Hangs a conveyor's gear motor under two rails. Datum: midway between the rails, above the reducer's output axis.

- **Rails:** 41.3 mm wide and 215.9 mm apart. M10 nuts slide in them, and the part is slid along to tension a chain.
- **Reducer:** hung with its top against the underside, its body 164 mm long along the rails. Four M10 threads lie on 127 mm along the rails × 60 mm across, centred 47 mm toward the chain side.
- **Chain guard:** a lug will be welded under the chain-side edge. It lies between 117 and 129.5 mm from the datum.
- **Loads:** 28 kg hanging, and a chain pull of 1460 N at 44.5 degrees upward, 169 mm out from the datum.
- **Quantity:** 300 a year.

The rails bolt to the top and the reducer to the underside, and both are flat there, so the part is a flat plate, laser-cut from 6.35 mm S235 with no bends.

The rail bolts are 215.9 mm apart across, as the rails demand. Along the rails they stand 198 mm apart, so their heads pass the reducer's ends by about 8 mm and a spanner reaches them. The reducer's four holes sit 47 mm off centre, toward the chain. All eight are 11 mm.

The chain pulls upward outside the near rail, so the plate tips about that rail and hangs on the far one with about 370 N. At the nearest reducer bolts, 125 mm away, that gives 370 × 125 / 1370 = 34 MPa. Starting may double the chain's pull, and the plate still has room for that.

The outline is 226 × 256 mm. The long side brings the edge 128 mm out, over the guard's lug, and leaves 20 mm beyond the rail bolts.

The part in build123d (millimetres):

```python
"""Reducer plate."""

from build123d import *

PLATE_MID = 6.35
PLATE_CORNER = 3
BOLT_HOLE = 11
MOTOR_Y = -200
REDUCER_BOLTS = (127, 60)
RAIL_Y = -261
RAIL_PITCH = 215.9
BASE_Y = RAIL_Y + RAIL_PITCH / 2
BASE_LENGTH, BASE_WIDTH, BASE_BOLT_PITCH = 226, 256, 198
REDUCER_OFFSET = MOTOR_Y - BASE_Y  # it hangs toward the chain

with BuildPart() as plate:
    with BuildSketch():
        RectangleRounded(BASE_LENGTH, BASE_WIDTH, PLATE_CORNER)
        for y, pitches in ((0, (BASE_BOLT_PITCH, RAIL_PITCH)), (REDUCER_OFFSET, REDUCER_BOLTS)):
            with Locations((0, y)), GridLocations(*pitches, 2, 2):
                Circle(BOLT_HOLE / 2, mode=Mode.SUBTRACT)
    extrude(amount=PLATE_MID)

result = plate.part
```
